Instruments are lowered through an open shaft in the middle of a small boat. This part is the wall of that shaft and keeps the water in it out of the hull.

- Bottom and deck skins are 297 mm apart, inner face to inner face, each with a round opening of 156 mm on one axis.
- An ABS ring is bonded to each skin round its opening. Its socket has a bore of 160.4 mm and is 18 mm deep, measured from the skin.
- Nothing may stand inside the 156 mm openings, where an instrument could catch.
- Water stands about 105 mm deep inside, more when loaded. Foam is poured round the outside for the lower 173 mm.
- It may have to carry 180 N from deck to keel.
- The distance between the skins varies a little from boat to boat.
- 300 a year.

ABS duct tube of 160 x 1.5 mm fits the sockets with 0.2 mm all round for cement, and being the same plastic as the rings it bonds well to them. Its bore is 157 mm, so the wall stands 0.5 mm behind the edges of the openings and nothing catches on it.

The wall can be thin. 180 N over π x 158.5 x 1.5 = 747 mm² is 0.24 MPa, and foam backs the lower part.

The length is 295.5 mm. Standing on the bottom skin, the tube ends 1.5 mm short of the deck's, so a slightly shallow boat still closes. The upper socket still overlaps it by 16.5 mm. Two square saw cuts make the part, with no holes and no further work.

The part in CadQuery (millimetres):

```python
"""Well tube."""

import cadquery as cq

WALL = 2
SEAM_Z = 198
KEEL_Z = 15
DECK_Z = SEAM_Z + 106
BOSS_Z = DECK_Z + 12
WELL_D, WELL_WALL = 160, 1.5  # the foam backs the tube
WELL_Z = KEEL_Z + WALL
WELL_FLOAT = 1.5
d = WELL_D
wall = WELL_WALL
length = BOSS_Z - WALL - WELL_FLOAT - WELL_Z

result = cq.Workplane("XY").circle(d / 2).circle(d / 2 - wall).extrude(length)
```
